- What the hand holds when a 4.5 kg robot is carried.
- It goes round a level aluminium channel, 20 mm wide and 14 high, open side down. It can be slid on from one end before the channel's legs are folded.
- Datum: middle of the channel's top face.
- Switch bodies hang inside the channel from 50.5 mm out on either side, with terminals below them from 52.7 mm; the grip must stay between the switches.
- The panel's top edge is 65.5 mm below the datum; fingers need 35 mm above it.
- Load: 45 N upward, by bare hand, indoors.
- One a year, and cheap.

A bare channel has sharp edges, so the hand needs something round and smooth. Plastic pipe is that already: sawn to length, faced and chamfered by 0.5 mm at the outer edges, it costs next to nothing.

The bore must pass the channel's diagonal, √(20² + 14²) = 24.4 mm. One-inch PVC pipe, 26.6 mm inside and 33.4 outside, clears it. Its 3.4 mm wall hardly notices 45 N.

Resting on the channel's top corners, the pipe's underside is 25.5 mm below the datum, which leaves 40 mm for fingers. There are 101 mm between the switch bodies. At 95 mm long the grip takes a whole hand and ends 3 mm short of each body, and the switches with their terminals keep it in place without a fastener.

CAD program (FreeCAD, mm):

```python
"""Grip. The origin is the pipe's middle and z its axis; in place it lies along the channel, with its axis 8.8 mm below the brief's datum."""

import FreeCAD as App
import Part
from FreeCAD import Vector

GRIP_D, GRIP_BORE, GRIP_L, GRIP_EDGE = 33.4, 26.6, 95, 0.5  # 1 inch schedule 40 pipe

base = Vector(0, 0, -GRIP_L / 2)
grip = Part.makeCylinder(GRIP_D / 2, GRIP_L, base)
grip = grip.cut(Part.makeCylinder(GRIP_BORE / 2, GRIP_L, base))
rims = [e for e in grip.Edges if isinstance(e.Curve, Part.Circle) and e.Curve.Radius > (GRIP_D + GRIP_BORE) / 4]
grip = grip.makeChamfer(GRIP_EDGE, rims)

result = grip
Part.show(result)
```
